Eight wires come out of a servo motor through a window in its flat top. Together with two from an earth terminal beside the window, they must turn upward into a rubber boot. A small box covers the window, keeps water out and holds the boot. Positions are along the shaft from the box's middle, plus toward the output.

- Window: 26 long and 22 wide, centred at +3.5. The flat is 75 mm wide, but a groove along each side leaves only the middle 50 mm whole.
- Four M3 threads in the flat, right through into the motor: at +8.5 and -20.5, each 15 mm to either side. Their screws have toothed washers, 6 mm across, which cut through the box's paint and earth it. A gasket, 0.8 mm thick when squeezed, lies under the box.
- Earth terminal inside: screw at -17, 8 mm wide, reaching forward to -4, 6.3 mm high above the flat.
- Boot: centred at +7.5, with a groove 4.5 long and 19 across that snaps into an 18 mm hole. Its lips are 21.5 across, and the lower one is 2 thick. The wires' tie below it needs 10.1 mm of height above the flat.
- IP65, 3,000 a year.

The box is a shallow shell with every hole along one direction, so it is die-cast in A380 with the holes cored and needs no machining.

It is 49 x 41 mm and 14.2 high. With 2.5 mm walls and the gasket below, 12.5 mm is free above the flat, enough for the earth terminal. The boot's lower lip takes 2 mm of that, so the tie has 10.5 mm, 0.4 more than it needs. The boot's groove wants 4.5 mm of edge. Rather than thicken the whole roof, I add a boss 23 mm across and 2 mm high round the hole: 2.5 + 2 = 4.5. The front screws stand 15.03 mm from its centre, so their washers clear it by 15.03 - 3 - 11.5 = 0.53 mm. A boss of 24 mm would leave them only 0.03 mm, less than the screws' play of 0.2 mm to each side in their holes. With its draft the boss is still 22.6 mm across at the top, enough to carry the boot's lip of 21.5 mm.

The screws pass through posts that run from roof to gasket and merge with the side walls. They carry the clamping force straight down, so the roof doesn't bend, and they close the screw holes off from the inside of the box. The threads below open into the motor, so the screws go in with thread locker, which seals them. The outside has 1.5° of draft and the cavity 3°. The hole for the boot narrows upward to 18 mm.

CAD program (build123d, mm):

```python
"""Lead box. Origin in the middle of its underside; x along the shaft, plus toward the output, z up.

BOX_Z, BOOT_Z and the stations in BOX_SCREWS are measured along the shaft from the motor's flange face, BOX_TOP from the shaft's axis.
"""

import math
from build123d import *

CLEARANCE = {3: 3.4, 4: 4.5, 5: 5.5, 6: 6.6, 8: 9.0, 10: 11.0}  # ISO 273 medium
DRAFT, CORE_DRAFT = 1.5, 3  # degrees, outside and inside of die castings
FRAME_W = 114
BOX_Z, BOX_L, BOX_W, BOX_TOP, BOX_R = -158.5, 49, 41, 72, 1.5
BOX_WALL, BOX_POST_D = 2.5, 7
GASKET_GAP = 0.8
BOX_H = BOX_TOP - FRAME_W / 2 - GASKET_GAP
BOX_SCREWS = [(z, side * 15) for z in (-150, -179) for side in (-1, 1)]  # station, across
BOOT_Z, BOSS_D, BOSS_H = -151, 23, 2  # the boss carries the boot's lip and clears the front screws' washers
BOOT_HOLE = 18


def slope(length, angle):
    """What a diameter gains over that length of draft."""
    return 2 * length * math.tan(math.radians(angle))


def rearward(z):
    """A sketch plane at height z that looks down; its y runs against the part's y."""
    return Plane((0, 0, z), x_dir=(1, 0, 0), z_dir=(0, 0, -1))


BOX_POSTS = [(z - BOX_Z, across) for z, across in BOX_SCREWS]

with BuildPart() as box:
    with BuildSketch():
        RectangleRounded(BOX_L, BOX_W, BOX_R)
    extrude(amount=BOX_H, taper=DRAFT)
    fillet(box.faces().sort_by(Axis.Z)[-1].edges(), 0.8)
    with BuildSketch(Plane.XY.offset(BOX_H)):
        with Locations((BOOT_Z - BOX_Z, 0)):
            Circle(BOSS_D / 2)
    extrude(amount=BOSS_H, taper=2 * CORE_DRAFT)
    with BuildPart(mode=Mode.SUBTRACT) as room:  # with a post round each screw
        with BuildSketch():
            RectangleRounded(BOX_L - 2 * BOX_WALL, BOX_W - 2 * BOX_WALL, 1.5)
        extrude(amount=BOX_H - BOX_WALL, taper=CORE_DRAFT)
        fillet(room.faces().sort_by(Axis.Z)[-1].edges(), 0.7)
        with BuildSketch(rearward(BOX_H - BOX_WALL)):
            with Locations(*[(x, y + math.copysign(BOX_POST_D / 2, y)) for x, y in BOX_POSTS]):
                SlotCenterToCenter(BOX_POST_D, BOX_POST_D + slope(BOX_H - BOX_WALL, DRAFT), rotation=90)
        extrude(amount=BOX_H - BOX_WALL, taper=DRAFT, mode=Mode.SUBTRACT)
    with BuildSketch():
        with Locations(*BOX_POSTS):
            Circle((CLEARANCE[3] + slope(BOX_H, 2)) / 2)
    extrude(amount=BOX_H, taper=2, mode=Mode.SUBTRACT)
    with BuildSketch(Plane.XY.offset(BOX_H - BOX_WALL)):
        with Locations((BOOT_Z - BOX_Z, 0)):
            Circle(BOOT_HOLE / 2 + 0.2)
    extrude(amount=BOX_WALL + BOSS_H, taper=CORE_DRAFT, mode=Mode.SUBTRACT)

result = box.part
```
